- Tows the squeegee of a floor-drying robot from an upright swing axis, which is the datum; sizes run rearward.
- At the axis: a steel boss, 40 mm across, fixed to the arm.
- The squeegee bar lies under the arm. Two M8 hand knobs, collars 18 mm across, clamp it from above at 225 mm, 90 mm to each side.
- A suction pipe, 38 mm across, stands up from the bar at 228 mm on the middle line.
- The foot of a spring post stands on the middle line from 165 to 197 mm.
- If the squeegee snags, it must come away rearward without damage.
- Load when raised: 100 N at 225 mm, three times that over bumps.
- Constantly wet with dirty detergent.
- 150 a year.

Breaking away decides the shape. Both knobs and the pipe sit in slots that are open at the rear, so only the knobs' grip holds the bar, and a snagged squeegee slides out backward. The knob slots are 9 mm wide. The pipe's slot is 50, which leaves 6 mm each side, and it starts at 203 mm, just behind the spring post.

A flat plate does all this with one laser cut. I take 9.53 mm of 304 stainless, since paint would wear off under the knobs. The weakest place is beside the boss hole, where about 44 mm of width is left: 300 N × 225 mm over 44 × 9.53² / 6 = 666 mm³ is 101 MPa, half of the yield.

The arm is about 85 mm wide at the axis and spreads to 230 at the knobs. The boss hole is 40.3 mm, for welding.

The model, in build123d:

```python
"""Follower arm. Its open slots let the squeegee break away in a collision."""

from build123d import *

THICK = 9.53
CLEAR = {3: 3.4, 4: 4.5, 5: 5.5, 6: 6.6, 8: 9}
STUB_Y = 428
KNOB = (90, 425)
SWING_Y = 200
BOSS_D = 40


def outline(corners, plane=Plane.XY):
    """A closed sketch through (u, v) or (u, v, corner radius)."""
    with BuildSketch() as sketch:
        Polygon(*[c[:2] for c in corners], align=None)
        for u, v, radius in (c for c in corners if len(c) == 3):
            fillet(sketch.vertices().sort_by_distance((u, v, 0))[0], radius)
    face = sketch.face()
    return plane * (face if face.normal_at().Z > 0 else -face)


def both_halves(half):
    return [*half, *[(-c[0], *c[1:]) for c in half[::-1]]]


def holes(points, diameter, at=(0, 0)):
    """Round holes in the sketch that is being drawn."""
    with Locations(*[(at[0] + x, at[1] + y) for x, y in points]):
        Circle(diameter / 2, mode=Mode.SUBTRACT)


knob, stub, end = KNOB[1] - SWING_Y, STUB_Y - SWING_Y, KNOB[1] - SWING_Y + 20
with BuildPart() as arm:
    with BuildSketch():
        add(outline(both_halves([(42, -36, 34), (44, 125, 80), (KNOB[0] + 25, knob - 25, 15), (KNOB[0] + 25, end, 8)])))
        holes([(0, 0)], BOSS_D + 0.3)
        for x, y, wide in ((KNOB[0], knob, CLEAR[8]), (-KNOB[0], knob, CLEAR[8]), (0, stub, 50)):
            SlotCenterPoint((x, y + 30), (x, y), wide, mode=Mode.SUBTRACT)
    extrude(amount=THICK)

result = arm.part
```
